On the drive shaft of a lathe tool holder, this part clamps two bearing cones and the spacer between them against a shoulder.

- Thread on the shaft: M30 × 1, beginning 1 mm above the upper cone and 8 mm long.
- Upper cone's end face: 30 mm bore, about 39 mm across.
- It sits down inside a 47 mm bore and is reached only from above, past the shaft's 28 mm end.
- A seal carrier begins 12.5 mm above the cone's face.
- The pressing face must be square to the thread, since a tilted cone spoils the shaft's running.
- Gear thrust stays under 3 kN; the shaft turns both ways at up to 6,000 rpm and must not loosen.
- It has to come off for an overhaul. 200 are needed a year.

Squareness decides how this is made: the pressing face and the M30 × 1 thread are turned in one chucking, from 42CrMo4 bar. Blackening is enough in grease.

The nut is 40 mm across, which covers the cone's face and leaves 3.5 mm all round in the 47 mm bore for a socket wrench. Four notches, cut by a 5 mm cutter and 4 mm deep, take its teeth from above. They leave 3 mm of metal outside the thread. At 9 mm long, the nut stays 3.5 mm below the seal carrier. Thread lock holds it against reversing, so it needs no lock washer or second nut and still comes off for an overhaul.

CAD program (FreeCAD, mm):

```python
"""Preload nut."""

import FreeCAD as App
import Part
from FreeCAD import Vector

EDGE = 0.5  # drawn chamfers
PRELOAD_THREAD = 30
PRELOAD_D = 40
PRELOAD_L = 9
NOTCH_D, NOTCH_CIRCLE, NOTCH_DEEP = 5, 41, 4  # for a socket wrench

nut = Part.makeCylinder(PRELOAD_D / 2, PRELOAD_L)
nut = nut.cut(Part.makeCylinder(PRELOAD_THREAD / 2, PRELOAD_L + 2, Vector(0, 0, -1)))
rims = [e for e in nut.Edges
        if isinstance(e.Curve, Part.Circle) and e.Curve.Radius > PRELOAD_THREAD / 2 + EDGE]
nut = nut.makeChamfer(EDGE, rims)

notch = Part.makeCylinder(NOTCH_D / 2, NOTCH_DEEP + 1,
                          Vector(NOTCH_CIRCLE / 2, 0, PRELOAD_L - NOTCH_DEEP))
nut = nut.cut([notch.rotated(Vector(0, 0, 0), Vector(0, 0, 1), angle)
               for angle in (0, 90, 180, 270)])

result = nut
Part.show(result)
```
